This screw clamps a wire, 3.7 to 10.6 mm thick, against the floor of an open aluminium channel. It runs in an M8 x 1 nut, 4 mm deep in all. Take the nut's top face as datum: the floor is 16.5 below it, and on one side a lip stands 4 above it, 5.6 from the screw's axis.

The fitter uses a flat screwdriver at 5.6 N m, which makes about 5.5 kN. For shipping, with no wire in, the screw is run down to the floor so that it keeps the nut in place. It sits in an outdoor box. Six go in each box, so 600,000 a year.

Reaching the empty floor sets the length: 19 under the head, so with the point down the head still stands 2.5 above the nut. The thread runs 17.5 up, just past the nut's top in that position.

The head is 9.5 across, which passes the lip with 0.85 to spare, and 3.5 high, with a slot 1.6 wide and 2 deep. The point tapers to a 3 mm flat, which keeps friction at the tip on a small radius, so more of the torque becomes push.

At this number it is cold headed from 23MnB4 wire. The shank is 7.35, the size for rolling M8 x 1, and the head is little wider, so the upset is small. Hardening to about 30 HRC carries the 5.5 kN, and zinc plating resists rust.

The part in CadQuery (millimetres):

```python
"""Wire screw."""

import cadquery as cq

WIRE_D = 8
WIRE_PITCH = 1
WIRE_L = 19
WIRE_BLANK, THREAD_L = WIRE_D - 0.65 * WIRE_PITCH, 17.5
WIRE_HEAD, WIRE_SLOT, WIRE_POINT = (9.5, 3.5), (1.6, 2), (3, 1.5)


def wire_screw_profile(d):
    """Half section from the point up, with the shank at diameter d."""
    neck, head, top = WIRE_BLANK / 2, WIRE_HEAD[0] / 2, WIRE_L + WIRE_HEAD[1]
    shank = [(d / 2, WIRE_POINT[1]), (d / 2, THREAD_L), (neck, THREAD_L)] if d == WIRE_D else [(neck, WIRE_POINT[1])]
    return [(0, 0), (WIRE_POINT[0] / 2, 0), *shank, (neck, WIRE_L), (head, WIRE_L), (head, top - 1.2), (head - 1.5, top), (0, top)]


screw = (
    cq.Workplane("XZ")
    .polyline(wire_screw_profile(WIRE_D))
    .close()
    .revolve(360, (0, 0, 0), (0, 1, 0))
)
slot = (
    cq.Workplane("XY", origin=(0, 0, WIRE_L + WIRE_HEAD[1]))
    .rect(WIRE_HEAD[0] + 1, WIRE_SLOT[0])
    .extrude(-WIRE_SLOT[1])
)

result = screw.cut(slot)
```
